The bottom of a 10.2 kg benchtop pulse generator. In mm: x from the middle, y from the shell's front, z from the bench.
- Four feet, 24 across, tops at z 10, x ±170, y 18 and 312, each held by a 4.2 tapping screw that reaches up to z 20.7.
- Steel chassis: underside at z 25, 4.8 holes at x 0, ±120, y 31 and 306, for 4.2 tapping screws that reach down to z 13.5. Its upright sides, outer faces at x ±172, y 24–316, rise to z 90 and stand between the shell's notches and all that is live.
- Rear plate, 330 wide, and chassis lip stand at y 324–327, from z 25 up.
- The shell is lowered over it: inside 368×323 at z 62. Its M4 threads at x 0, ±120, y 12.5, z 62 are reached from below. Lifting at four times the weight pulls them up with 145 N together.
- Cooling air leaves through the shell's side notches: y 42–162, z 20–57, rear edge sloping forward at 40°. No 12 mm finger may enter; splashes must drain.
- 10–40 °C, wiped with 70% ethanol.
- 1,000 a year, tooling over three years.

Vents, bosses and posts come out of one injection moulding in PC-ABS V0, and 3,000 pieces in three years carry its tool. Wall and floor are 3 mm.

Each side has 17 slots at 40°, parallel to the notch's sloping edge. A slot is 3.2 mm along the wall, so 3.2 × sin 40° = 2.1 mm across, too narrow for a finger. Splashes land in a bay closed by ribs at x ±120 and y 180, which has its own 4 mm drain.

Ribs and bosses end at z 25, under the chassis. Three posts rise to z 62, hollow from below, so that an M4 screw bears on their 3 mm tops. Their walls have at least 89 mm² each: 145 / 3 / 89 = 0.5 MPa.

The rim runs about 0.5 mm inside the shell, and its 1.5 mm chamfer guides the shell down. The rear wall drops to z 24.5 over 332 mm, which lets rear plate and lip through.

The part in build123d (millimetres):

```python
"""Base."""

import math
from build123d import *

W = 375
D = 330
WALL = 3
DRAFT = 0.6  # of the upright walls
SHUT_OFF = 3  # lean of the edges where the mould's halves shut on each other
SKIRT_Z = 20
EDGE_R = 15
NOTCH_Z = 57
SLANT = 40
RIB_XS, RIB_YS, RIB, POST_Y = (-120, 0, 120), (180, 265), 1.8, 12.5  # ribs and screw posts
BASE_INSET, BASE_R, BASE_Z, RIM_Z = 4.5, 9, 10, 62  # the rim lies inside the shell
VENT_Y, VENT_FRONT, VENT_PITCH, VENT_W, VENTS = 53, 47, 6.7, 3.2, 17
LEAD_IN, DRAINS = 1.5, [(x, 100) for x in (-150, 150)]  # the rim's chamfer guides the shell; a drain lies under each row of vents
FEET = [(x, y) for x in (-170, 170) for y in (18, D - 18)]
CHASSIS_Z = 25
CHASSIS_SCREWS = [(x, y) for x in RIB_XS for y in (31, 306)]
REAR_W = 330
TAPER = math.tan(math.radians(DRAFT))
FLIP = Rot(0, 180, 0)
UP = (Align.CENTER, Align.CENTER, Align.MIN)


def core_pin(d, depth):
    """A drafted hole of mean diameter d, from its mouth at z = 0 upward."""
    with BuildPart() as p:
        Cone(d / 2 + depth / 2 * TAPER, d / 2 - depth / 2 * TAPER, depth, align=UP)
    return p.part


def tub(inset=0):
    """The base as a solid block; with an inset, the room inside it."""
    with BuildPart() as p:
        with BuildSketch(Plane((0, D / 2, BASE_Z + inset))):
            RectangleRounded(W - 2 * (BASE_INSET + inset), D - 2 * (BASE_INSET + inset), BASE_R - inset)
        extrude(amount=RIM_Z - BASE_Z - inset, taper=-DRAFT)
        fillet(p.edges().group_by(Axis.Z)[0], 1)
    return p.part


def vents():
    """The slanted slots of one side, along the edge of the shell's notch."""
    rise = NOTCH_Z - SKIRT_Z
    run = rise / math.tan(math.radians(SLANT))
    with BuildSketch() as s:
        with Locations(*[(VENT_Y + k * VENT_PITCH, SKIRT_Z) for k in range(VENTS)]):
            Polygon((0, 0), (VENT_W, 0), (VENT_W - run, rise), (-run, rise), align=None)
        split(bisect_by=Plane.YZ.offset(VENT_FRONT))
    return s.sketch


def base_gap():
    """Where the base's rear wall is lowered for the rear plate."""
    with BuildPart() as p:
        with BuildSketch(Plane((0, D, CHASSIS_Z - 0.5))):
            Rectangle(REAR_W + 2, 2 * EDGE_R)
        extrude(amount=RIM_Z, taper=-SHUT_OFF)
    return p.part


def post_bores():
    """The hollows of the posts that the shell is screwed to."""
    with BuildPart() as p:
        with Locations(*[(x, POST_Y, BASE_Z) for x in RIB_XS]):
            Cone(10.4 / 2, 9.2 / 2, RIM_Z - BASE_Z - WALL, align=UP)
    return p.part


floor = BASE_Z + WALL
with BuildPart() as room:  # ribs, bosses and posts
    add(tub(WALL))
    with BuildSketch(Plane.XY.offset(floor)):
        with Locations(*[(x, D / 2) for x in RIB_XS]):
            Rectangle(RIB, D)
        with Locations(*[(0, y) for y in RIB_YS]):
            Rectangle(W, RIB)
    extrude(amount=CHASSIS_Z - floor, taper=DRAFT, mode=Mode.SUBTRACT)
    with Locations(*[(x, y, floor) for x, y in CHASSIS_SCREWS + FEET]):
        Cone(9 / 2, 8.6 / 2, CHASSIS_Z - floor, align=UP, mode=Mode.SUBTRACT)
    with Locations(*[(x, POST_Y, floor) for x in RIB_XS]):
        Cone(15.2 / 2, 14 / 2, RIM_Z - floor, align=UP, mode=Mode.SUBTRACT)
with BuildPart() as p:
    add(tub())
    chamfer(p.edges().group_by(Axis.Z)[-1], LEAD_IN)
    add([room.part, base_gap(), post_bores()], mode=Mode.SUBTRACT)
    for side in (-1, 1):
        extrude(Plane.YZ.offset(side * W / 2) * vents(), EDGE_R, dir=(-side, 0, 0), mode=Mode.SUBTRACT)
    with Locations(*[Pos(x, y, CHASSIS_Z) * FLIP for x, y in CHASSIS_SCREWS], *[Pos(x, y, BASE_Z) for x, y in FEET]):
        add(core_pin(3.4, CHASSIS_Z - floor + 1), mode=Mode.SUBTRACT)
    with Locations(*[(x, POST_Y, RIM_Z) for x in RIB_XS]):
        Hole(4.5 / 2, WALL)
    with Locations(*[(x, y, floor) for x, y in DRAINS]):
        Hole(4 / 2, WALL)

result = p.part
```
